Join the Y beam to the X carriage, square without adjustment. Datum: centre of the carriage's upright face; x along X, z up, y back over the carriage.

Carriage: M5 threads at x ±12, z ±22; push-fit seats for 3 mm dowels at x 6, z ±22. Heads must lie flush.

The beam's end block sits at z 64. Its 28 mm bore is centred at x −12.5, y 5.5, among four M4 threads, 7 mm deep, on a 25 mm square; three are enough. Its straight side face is 17.5 mm from the bore's centre, toward +x.

A switch holder needs two M3 threads in a face at x −34, at z 56, y 4 and 11. Stay above z 50 over the carriage, and within y 25.

Loads: 60 N down, 6 Nm yaw, 90 N along the beam at z 85. One per robot, 100 a year.

Squareness comes from machined features, so I mill the bracket in one piece from 6061-T6. Two pressed dowels locate it on the carriage. On the seat, a 27.98 mm pilot centres the block's bore, and a fence beside it, 0.02 mm clear of the block's straight face, keeps the block from turning. Both are 2 mm high. The block is pushed toward the fence while its screws are tightened. That leaves a gap of 0.01 mm at 14 mm from the bore's centre, so the beam is out of square by at most 0.25 mm over its 344 mm.

An 8 mm upright plate takes the countersunk M5 screws and widens upward to a seat 12 mm thick and 60 mm wide. The 90 N pull acts 63 mm above the upper screws: 5.7 Nm on a section about 40 × 8 mm is 13 MPa. Yaw adds about 8 MPa of shear.

Of the block's four threads, one lies over the plate and is left unused. Another would be blocked as well, so the plate's left side is thinned to a 3 mm web that lets its screw up from below. The switch holder's threads go into the seat's left end.

The part in CadQuery (millimetres):

```python
"""Beam bracket. The pilot centres the drive block of Y, and the fence beside it sets the beam square to X.
The origin lies 28 mm behind the centre of the carriage's upright face: y here is the brief's y less 28."""

import math
import cadquery as cq

X_CARRIAGE_X = 258
BEAM_X, BEAM_Z, BEAM_ROOT_Y = 238, 85, -44  # centre line and inner end of the Y profile
BEARING_D = 28
PILOT_H = 2
PILOT_PLAY = 0.02
DOWEL_D, DOWEL_REACH, DOWEL_FIT = 3, 4, 0.02  # ISO 2338: pressed into one piece, a push fit in the other
BLOCK_Y = (-25, 19)
BLOCK_H = 42
BLOCK_TOP = BLOCK_H / 2
PULLEY_X, PULLEY_Y, BOLT_SQUARE = 21.5, -7.5, 25
FACE_Y = -28
MOUNT_X = 12
MOUNT_Z = 22
MOUNT_DOWEL_X = 6
BRACKET_X, BRACKET_Y, BRACKET_BOTTOM, BRACKET_W = (-34, 26), (-41, -5), -28, 38
BRACKET_T, BRACKET_WEB, BRACKET_SEAT_T, BRACKET_R = 8, 3, 12, 2.5
BEAM_SEAT_Z, PILOT_FLAT, FENCE_W = BEAM_Z - BLOCK_TOP, 4.5, 6
COLLAR_H = 7
SIDE_HOLDER_H = 14
SIDE_HOLDER_SCREWS = (10, 17)
HOME_SWITCH_Y = -7
PITCH = {2: 0.4, 2.5: 0.45, 3: 0.5, 4: 0.7, 5: 0.8, 6: 1}
CLEARANCE = {2: 2.4, 3: 3.4, 4: 4.5, 5: 5.5}
POINT = 0.3
LEAD_IN = 0.4
BOTH = (-1, 1)


def blind_hole(d, depth, drill_d, drill_depth, lead_in=0):
    """A tapped or reamed hole with the pointed drilling under it, down from the origin."""
    r, drill_r = d / 2, drill_d / 2
    mouth = [(r + lead_in, 0), (r, -lead_in)] if lead_in else [(r, 0)]
    profile = [
        (0, 0),
        *mouth,
        (r, -depth),
        (drill_r, -depth),
        (drill_r, -drill_depth),
        (0, -drill_depth - POINT * drill_d),
    ]
    return cq.Workplane("XZ").polyline(profile).close().revolve(360, (0, 0), (0, 1)).val()


def tapped(size, depth):
    return blind_hole(size, depth, round(size - PITCH[size], 2), depth + 2 * PITCH[size])


def dowelled():
    """Reamed seat of a pressed dowel pin."""
    d = DOWEL_D - DOWEL_FIT
    return blind_hole(d, DOWEL_REACH, round(d - 0.2, 1), DOWEL_REACH + 1, LEAD_IN)


def at_spots(workplane, spots, tool):
    return workplane.pushPoints(spots).eachpoint(lambda loc: tool.moved(loc), True)


MOUNT_SPOTS = [(i * MOUNT_X, k * MOUNT_Z) for i in BOTH for k in BOTH]  # x, z
MOUNT_DOWELS = [(k * MOUNT_Z, MOUNT_DOWEL_X) for k in BOTH]  # z, x
BEAM_PULLEY = (BEAM_X - PULLEY_Y - X_CARRIAGE_X, BEAM_ROOT_Y + PULLEY_X)  # as seen from the X carriage
BRACKET_UNDER = BEAM_SEAT_Z - BRACKET_SEAT_T
BOLTS = [(BEAM_PULLEY[0] + i * BOLT_SQUARE / 2, BEAM_PULLEY[1] + k * BOLT_SQUARE / 2) for i in BOTH for k in BOTH]
BRACKET_BOLTS = [(x, y) for x, y in BOLTS if y > FACE_Y or x < -BRACKET_W / 2]
SIDE_SCREWS_Z = (COLLAR_H + SIDE_HOLDER_H) / 2
HOME_HOLDER_Z = BRACKET_UNDER + 4 - SIDE_SCREWS_Z
HOME_HOLDER_SPOTS = [(HOME_HOLDER_Z + SIDE_SCREWS_Z, HOME_SWITCH_Y - s) for s in SIDE_HOLDER_SCREWS]  # z, y
FENCE_X = PULLEY_Y - BLOCK_Y[0] + PILOT_PLAY  # from the pilot's centre

left, right = BRACKET_X
plate = (
    cq.Workplane("XZ", origin=(0, FACE_Y, 0))
    .polyline([
        (-BRACKET_W / 2, BRACKET_BOTTOM),
        (BRACKET_W / 2, BRACKET_BOTTOM),
        (right, BRACKET_UNDER),
        (right, BEAM_SEAT_Z),
        (left, BEAM_SEAT_Z),
        (left, BRACKET_UNDER),
    ])
    .close()
    .extrude(BRACKET_T)
)

# Thins the bracket's left side to a web, which lets a screw through to the seat.
relief_x, relief_z = left - 2 * BRACKET_R, BRACKET_BOTTOM - 2 * BRACKET_R
relief = (
    cq.Workplane("XZ", origin=(0, FACE_Y - BRACKET_WEB, 0))
    .moveTo(relief_x, relief_z)
    .rect(-BRACKET_W / 2 - relief_x, BRACKET_UNDER - relief_z, centered=False)
    .extrude(BRACKET_T)
    .edges("|Y")
    .fillet(BRACKET_R)
)

seat = (
    cq.Workplane("XY", origin=(0, 0, BRACKET_UNDER))
    .moveTo(left, BRACKET_Y[0])
    .rect(right - left, BRACKET_Y[1] - BRACKET_Y[0], centered=False)
    .extrude(BRACKET_SEAT_T)
)

pilot_r = (BEARING_D - PILOT_PLAY) / 2
flat_y = math.sqrt(pilot_r**2 - PILOT_FLAT**2)
beam_seat = cq.Plane(origin=(*BEAM_PULLEY, BEAM_SEAT_Z))
pilot = (
    cq.Workplane(beam_seat)
    .moveTo(PILOT_FLAT, flat_y)
    .threePointArc((-pilot_r, 0), (PILOT_FLAT, -flat_y))
    .close()
    .extrude(PILOT_H)
)
fence = (
    cq.Workplane(beam_seat)
    .moveTo(FENCE_X + FENCE_W / 2, 0)
    .rect(FENCE_W, BEARING_D)
    .extrude(PILOT_H)
)

bracket = plate.cut(relief).union(seat).union(pilot).union(fence)

bracket = (
    bracket
    .copyWorkplane(cq.Workplane("XZ", origin=(0, FACE_Y - BRACKET_T, 0)))
    .pushPoints(MOUNT_SPOTS)
    .cskHole(CLEARANCE[5], round(2.24 * 5, 2), 90, BRACKET_T)
    .copyWorkplane(cq.Workplane("XY", origin=(0, 0, BEAM_SEAT_Z)))
    .pushPoints(BRACKET_BOLTS)
    .hole(CLEARANCE[4], BRACKET_SEAT_T)
)
bracket = bracket.cut(at_spots(cq.Workplane("ZX", origin=(0, FACE_Y, 0)), MOUNT_DOWELS, dowelled()))
bracket = bracket.cut(at_spots(cq.Workplane("ZY", origin=(left, 0, 0)), HOME_HOLDER_SPOTS, tapped(3, 6.5)))

result = bracket
```
